- Job: ties the upper ends of two parallel rods together and guides them along a third rod, in a telescopic shaft that turns a robot's tool.
- Datum: the block's underside is z = 0 and the middle rod's axis is x = 0.
- Middle rod: 14 mm, sliding in a bought plain bush, 16 mm outside and 12 mm long.
- Outer rods: axes at x = ±20, ends 11.9 mm in diameter and 12 mm long. They must stay parallel to the middle rod and never work loose.
- Rubber rings, 20 mm across, sit round the outer rods against the underside and press on it in a crash.
- A joint hub, 25 mm across, comes down to z = 17 on the middle axis.
- Load: about 20 N sideways on the bush, and up to 9 N m of twist from each outer rod; sliding at up to 5 m/s.
- Dry indoor air. 60 a year.

Three parallel bores matter most here, because a tilted one would make the shaft bind. I mill the block from 6061 and ream all three bores in one set-up.

It is 12 mm high, the length of the bush and of the rod ends, and stays 5 mm below the joint hub. The middle bore is 16 mm for the pressed bush. The outer bores are 12 mm, which leaves 0.05 mm of adhesive round each rod end. A 4 mm cross hole through each outer bore takes a pin, so the joint doesn't rely on adhesive alone. At mid-height the hole has 4 mm of metal above and below.

At 60 × 24 mm the block keeps 6 mm between bores and at least 4 mm outside them. Its underside is flat and covers the full width of the rubber rings. The corners have a 6 mm radius.

The model, in FreeCAD:

```python
"""Head block."""

import FreeCAD as App
import Part
from FreeCAD import Vector

CENTRE_ROD = 14
SIDE_ROD = 12
SIDE_ROD_X = 20
BUSH_WALL = 1
SLIDE_BLOCK_L = 60
SLIDE_BLOCK_W = 24
SLIDE_BLOCK_H = 12
CROSS_PIN = 4
Y = Vector(0, 1, 0)
Z = Vector(0, 0, 1)


def reamed(at, along, d, depth):
    return Part.makeCylinder(d / 2, depth, Vector(*at), along)


def slide_block_holes(middle, sides, pinned):
    holes = [reamed((x, 0, SLIDE_BLOCK_H), -Z, d, SLIDE_BLOCK_H) for x, d in ((0, middle), (SIDE_ROD_X, sides), (-SIDE_ROD_X, sides))]
    return holes + [reamed((x, -SLIDE_BLOCK_W / 2, SLIDE_BLOCK_H / 2), Y, CROSS_PIN, SLIDE_BLOCK_W) for x in pinned]


HEAD_BLOCK_HOLES = slide_block_holes(CENTRE_ROD + 2 * BUSH_WALL, SIDE_ROD, (-SIDE_ROD_X, SIDE_ROD_X))

slide = Part.makeBox(SLIDE_BLOCK_L, SLIDE_BLOCK_W, SLIDE_BLOCK_H, Vector(-SLIDE_BLOCK_L / 2, -SLIDE_BLOCK_W / 2, 0))
corners = [e for e in slide.Edges if abs(e.CenterOfMass.z - SLIDE_BLOCK_H / 2) < 0.001]
slide = slide.makeFillet(6, corners)
for hole in HEAD_BLOCK_HOLES:
    slide = slide.cut(hole)

result = slide.removeSplitter()
Part.show(result)
```
